- Clamps a soft in-line 12 V socket into the saddle of a battery holder.
- Datum: the socket's axis at its mouth; z runs along the socket, and the saddle's flat face is x = 0, with the cap on the -x side.
- Socket: 10 mm body from z = 0 to 24, then a 6 mm neck to z = 31, with a 9 mm ring on it from 26.5 to 28.5.
- Saddle: 25 wide, with the matching half of the seat. It takes 2.2 x 13 screws at y = ±8.5, z = 23.
- The plug pushes and pulls along z with 30 N, and may twist the socket.
- A plug's grip needs free space around the mouth.
- 20 a year, used indoors.

Friction on a soft socket would creep, so the cap holds it by shape. A 2.2 mm thick shoulder stands in the groove between body and ring: the body bears on it when the plug goes in, the ring when it comes out. Together with the saddle's half it offers about 30 mm², so 30 N presses at only 1 MPa.

The cap covers z = 14 to 31 and leaves the mouth free. It is 25 mm wide like the saddle and 7.6 mm thick. Its face stops 0.4 mm short of the saddle, and the screws close that gap to squeeze the body against turning. Their heads sink 4 mm, which leaves 9 mm of screw for the saddle.

It is printed in PLA on its back with the trough up, so the shoulder stands upright and needs no supports.

The model, in build123d:

```python
"""Inlet cap."""

from build123d import *

CLEAR = 2.4
HEAD_ROOM = 4.6
LEAD_IN = 0.5
PLAY, SNUG = 0.3, 0.1  # between a print and what slides into it, or is pushed in and screwed
CAP_EDGE = 2
INLET_D = 10
INLET_L = 24
INLET_NECK, INLET_GROOVE, INLET_RING, INLET_TOP = 6, 2.5, (9, 2), 31  # the socket's moulded neck, with one ring on it, and where it ends
SADDLE_W, SADDLE_T, SADDLE_LOW, SADDLE_SEAT, SADDLE_GAP = 25, 8, 14, 4, 0.4  # the inlet's saddle and its cap
SADDLE_SCREWS = [(-8.5, 23), (8.5, 23)]  # across and along the socket
CUT = Mode.SUBTRACT


def block(xs, ys, zs, mode=Mode.ADD):
    """A box between two values on each axis."""
    with Locations(tuple(sum(v) / 2 for v in (xs, ys, zs))):
        Box(*(abs(b - a) for a, b in (xs, ys, zs)), mode=mode)


def rods(axis, places, d, span, mode=Mode.ADD):
    """Round bosses or holes along an axis; places are in the other two coordinates, in the order x, y, z."""
    k = "xyz".index(axis)
    turn = ((0, 90, 0), (90, 0, 0), (0, 0, 0))[k]
    with Locations(*[(*p[:k], sum(span) / 2, *p[k:]) for p in places]):
        Cylinder(d / 2, abs(span[1] - span[0]), rotation=turn, mode=mode)


def both(v):
    return (-v, v)


def rim(face):
    return face.outer_wire().edges()


AXIS = [(0, 0)]


def inlet_room():
    """The socket's room in saddle and cap. It leaves a shoulder in the groove of the neck: the body bears on it when the plug is pushed in, the ring when it is pulled."""
    ring = INLET_L + INLET_GROOVE
    rods("z", AXIS, INLET_D, (0, INLET_L), CUT)
    rods("z", AXIS, INLET_NECK + 4 * SNUG, (0, INLET_TOP), CUT)
    rods("z", AXIS, INLET_RING[0] + 2 * PLAY, (ring - PLAY, ring + INLET_RING[1] + PLAY), CUT)


# The outer half of the inlet's seat, about the socket's mouth. Its screws shut the gap to the saddle, which squeezes the soft socket against turning
with BuildPart() as part:
    block((-SADDLE_T, -SADDLE_GAP), both(SADDLE_W / 2), (SADDLE_LOW, INLET_TOP))
    fillet(part.edges().filter_by(Axis.X), CAP_EDGE)
    chamfer(rim(part.faces().sort_by(Axis.X)[0]), LEAD_IN)
    inlet_room()
    rods("x", SADDLE_SCREWS, CLEAR, (-SADDLE_T, 0), CUT)
    rods("x", SADDLE_SCREWS, HEAD_ROOM, (-SADDLE_T, -SADDLE_SEAT), CUT)

result = part.part
```
